When a pool cleaner's pump stops, this door must fall shut over its suction inlet and keep the dirt in. Take the hinge axis as datum. The inlet is an upright rectangular chimney, 28 x 150 mm outside and 24 x 146 mm inside; its near side is 4 mm from the axis and its rim 2.5 mm above it. Two open-topped forks, 3 mm thick with slots 4.4 mm wide, have their inner faces 74.3 mm either side of the middle. Once the door is in, two ears on a neighbouring cover close the slots 2.5 mm above the axis, so that suction cannot lift the door out. A filter lies 36 mm above the axis. Suction of up to 0.04 bar lifts the door, and it must close by itself under water on a 15 degree slope. 120,000 are needed a year.

Nothing but its own weight shuts the door, so it must sink: PVC does, at about 1.4 times water's density. It is injection moulded.

The plate is 147.4 mm long and overlaps the opening by 0.7 mm at each end and at least 2 mm along each side. It is 1.8 mm thick, with ribs 2 mm high for stiffness and a solid 4.5 mm lip at the free edge, which puts weight far from the hinge. It weighs about 5 g in water, so roughly 12 Pa of suction lifts it.

The 4 mm pegs run with 0.4 mm of play in the forks. Three heels meet the chimney's side at 50 degrees. The weight would pass over the hinge at 75 degrees, so on a 15 degree slope 10 degrees remain and the door still falls shut.

The part in build123d (millimetres):

```python
"""Inlet flap. Ribbed door about its hinge; three heels stop it against the chimney. PVC is heavier than water, so it falls shut."""

import math
from build123d import *

RIB = 1.8
DRAFT, RIB_DRAFT = 1, 0.6
SLOT_X = 122
CHIMNEY_W = 28
CHIMNEY_Z = 32
DOOR_X, DOOR_Z, PEG_D, FORK_Y, FORK_T = 104, 29.5, 4, 74.3, 3  # inlet flap's hinge
DOOR_T, DOOR_TAIL, DOOR_LIP, DOOR_OPEN = 1.8, 4.5, 4.5, 50  # its weight would pass over the hinge at 75 degrees


def tan(degrees):
    return math.tan(math.radians(degrees))


def outline(points, plane=Plane.XY, grow=0.0):
    """A face from corners (u, v) or (u, v, radius), moved outward by grow."""
    corners = [Vector(p[0], p[1]) for p in points]
    turning = math.copysign(1, sum(a.cross(b).Z for a, b in zip(corners, corners[1:] + corners[:1])))
    runs = []
    for k, corner in enumerate(corners):
        into, away = (corner - corners[k - 1]).normalized(), (corners[(k + 1) % len(corners)] - corner).normalized()
        sides = [Vector(way.Y, -way.X) * turning for way in (into, away)]
        corner += (sides[0] + sides[1]) * (grow / (1 + into.dot(away)))
        if len(points[k]) == 2:
            runs.append([corner])
            continue
        radius = max(points[k][2] + grow * math.copysign(1, into.cross(away).Z * turning), 0.3)
        half = math.acos(into.dot(away)) / 2
        crown = corner + (away - into).normalized() * (radius / math.cos(half) - radius)
        runs.append([corner - into * radius * math.tan(half), crown, corner + away * radius * math.tan(half)])
    edges = []
    for run, following in zip(runs, runs[1:] + runs[:1]):
        edges += [Edge.make_three_point_arc(*run)] if len(run) == 3 else []
        edges += [Edge.make_line(run[-1], following[0])] if (run[-1] - following[0]).length > 1e-6 else []
    return plane * Face(Wire(edges))


def box(u0, u1, v0, v1, radius=None):
    return [(u, v, radius) if radius else (u, v) for u, v in ((u0, v0), (u1, v0), (u1, v1), (u0, v1))]


def centred(width, length, radius=None, at=(0, 0)):
    return box(at[0] - width / 2, at[0] + width / 2, at[1] - length / 2, at[1] + length / 2, radius)


def prism(points, start, end, draft=0.0, plane=Plane.XY, grow=0.0):
    """The outline drawn from start to end along the plane's normal, narrowing by the draft."""
    first = outline(points, plane.offset(start), grow)
    if not draft:
        return Solid.extrude(first, plane.z_dir * (end - start))
    last = outline(points, plane.offset(end), grow - abs(end - start) * tan(draft))
    return Solid.make_loft([first.outer_wire(), last.outer_wire()], ruled=True)


def rod(diameter, start, end, draft=0.0, at=(0, 0), plane=Plane.XY):
    """A round boss or pin from start to end along the plane's normal, narrowing by the draft."""
    foot = Plane(plane.from_local_coords((*at, start)), plane.x_dir, plane.z_dir * math.copysign(1, end - start))
    length = abs(end - start)
    return Solid.make_cone(diameter / 2, diameter / 2 - length * tan(draft), length, foot) if draft else Solid.make_cylinder(diameter / 2, length, foot)


CUT = dict(mode=Mode.SUBTRACT)

seat, reach, half = CHIMNEY_Z - DOOR_Z, SLOT_X + CHIMNEY_W / 2 - DOOR_X, FORK_Y - 0.6
chimney = Plane((reach - CHIMNEY_W, 0, seat), z_dir=(1, 0, -tan(RIB_DRAFT)))
with BuildPart() as heel:
    add(prism(box(-DOOR_TAIL, 1, -1.2, 1.2), seat, -8, RIB_DRAFT))
    split(bisect_by=Plane(Rot(0, DOOR_OPEN, 0) * chimney.location), keep=Keep.BOTTOM)
with BuildPart() as flap:
    add(prism(box(-DOOR_TAIL - 0.3, reach, -half, half, 1), seat, seat + DOOR_T + 2, DRAFT))
    first, cell_x, cell_y = -DOOR_TAIL - 0.3, (reach + DOOR_TAIL + 0.3 - DOOR_LIP) / 2, (2 * half - RIB) / 4
    for x in (0, 1):
        for y in range(4):
            cell = box(first + RIB + x * cell_x, first + (x + 1) * cell_x, RIB - half + y * cell_y, (y + 1) * cell_y - half, 1)
            add(prism(cell, seat + DOOR_T + 2, seat + DOOR_T, 3), **CUT)
    with GridLocations(0, 50, 1, 3):
        add(heel.part)
    add(prism(box(-0.9, 0.9, 1 - half, half - 1), 0, seat))
    for side in (-1, 1):
        add(prism(centred(4.4, 2, at=(0, side * (half - 1.05))), seat, -2.2, DRAFT))
        add(rod(PEG_D, side * (half - 1), side * (FORK_Y + FORK_T + 1), plane=Plane.XZ))

result = flap.part
```
